The left wall of a cold-air box stands beside a compressor in humid room air. It needs a lining inside, or it will sweat. Dimensions are in mm, forward from the wall's rear edge and up from the box's floor.

- Wall: bounded by the floor, a front 134.8 forward, a deck 149 up, and a 45° slope that rises from 45.4 forward on the floor to 89.4 up at the front
- Sealant beads, 4 wide measured from the box's outside, fill the corners at front and deck
- A foam seal on the back plate takes the first 1 mm at the rear
- A drip tray leaves 3 mm beside the wall
- Two pipes cross the wall: 6 thick at 7 forward, 131 up; 2 thick at 17.5 forward, 113 up. The wall has a notch for them, open to the rear: 29 deep, from 104 to 140 up. They are already in place when the lined box is pushed on from the front; putty then fills round them.
- Air near 5 °C, always damp
- 3,000 a year

The pipes are fixed before the box arrives, so holes for them would be impossible to thread. The liner has a notch instead, open to the rear, and the box slides over both pipes at once. The notch is 28 mm deep and 36 mm high. It leaves at least 5 mm round each pipe on its closed sides, room to knead in the putty.

The material is closed-cell foam, which takes up no water, with an adhesive back. It is 3 mm thick, all that the tray leaves. A steel-rule die cuts outline and notch in one stroke.

Alone, 3 mm is too thin to keep the wall dry. Take 0.036 W/mK for the foam, and 8 and 25 W/m²K for the air outside and inside. In a 25 °C room the steel is then at 25 - 20 x 0.125 / (0.125 + 0.083 + 0.04) = 15 °C, but at 65% humidity dew forms below 18 °C. So the box's designer is asked to put 6 mm of the same foam on the wall's room side too, with the same notch for the pipes, which brings the outer surface to 25 - 20 x 0.125 / (0.248 + 0.167) = 19 °C. That leaves the compressor's lagged accumulator 1.5 mm of the 7.5 mm beside the wall, and it needs over 5 mm to sway in. So the base's designer is asked to turn the compressor and its mounts 7° about the compressor's axis, accumulator away from the wall, and to set them 2 mm nearer the wall. The turn adds 6.4 mm and the shift takes 2 mm, which makes the gap 5.9 mm. The turn alone would bring one of the compressor's feet within 0.4 mm of the base's side; with the shift it keeps 2.4 mm. The designer of the pipes brazed to the compressor is asked to bend them to suit.

The outline, 130.8 x 145 mm, follows the floor and the 45° slope exactly, so no cold strip of steel stays bare there. At the front it stops 3 mm short of the sheet and at the top 4 mm below the deck, because sealant beads fill those corners. The rear edge meets the seal on the back plate. The strip above the notch is 5 mm high, enough to survive handling.

The part in build123d (millimetres):

```python
"""Notched liner. x = 0 is the wall's inner face; y runs rearward, with the wall's rear edge at y = -3.2; the box's floor is at z = 31."""

from math import sqrt
from build123d import *

SHEET = 1
HEAVY = 1.2
SIDES = (-1, 1)
BACK_Y = -HEAVY
COLD_X = 63
THIN_FOAM = 3
SPACER = (9, 4.3, 2)
BEAD = 4
DUCT_LEFT = 1
DECK_Z = 180
BOX_Y = -139
BOX_FOOT = 30
BOX_KNEE = 120
BOX_REAR = BACK_Y - SPACER[2]
LINING_Y = BACK_Y - THIN_FOAM
HOOD_LEFT = DUCT_LEFT - SHEET - 0.4
HOOD_RIGHT = 124
PIPE_NOTCH = (28, 36)
FAN_SEAT = Vector((HOOD_LEFT + HOOD_RIGHT) / 2, -68, DECK_Z + 2 * SHEET)
EVAPORATOR_AT = Vector(COLD_X, FAN_SEAT.Y, 153)


def span(u0, u1, v0, v1):
    return [(u0, v0), (u1, v0), (u1, v1), (u0, v1)]


def flat(plane, outline, start, t=SHEET):
    """A flat piece of sheet."""
    with BuildPart() as part:
        with BuildSketch(plane.offset(start)):
            Polygon(*outline, align=None)
        extrude(amount=t, dir=plane.z_dir)
    return part.part


def pipe_notch():
    """Where the evaporator's pipes leave the cold box."""
    return flat(Plane.YZ, span(LINING_Y - PIPE_NOTCH[0], BOX_REAR, *(EVAPORATOR_AT.Z + s * PIPE_NOTCH[1] / 2 for s in SIDES)), 0, SHEET + THIN_FOAM)


def make_side_liner():
    front, foot, top, knee = BOX_Y + BEAD, BOX_FOOT + SHEET, DECK_Z - BEAD, BOX_KNEE - BEAD + SHEET * sqrt(2)
    return flat(Plane.YZ, [(front, top), (front, knee), (front + knee - foot, foot), (LINING_Y, foot), (LINING_Y, top)], 0, THIN_FOAM)


with BuildPart() as part:
    add(make_side_liner())
    add(pipe_notch(), mode=Mode.SUBTRACT)

result = part.part
```
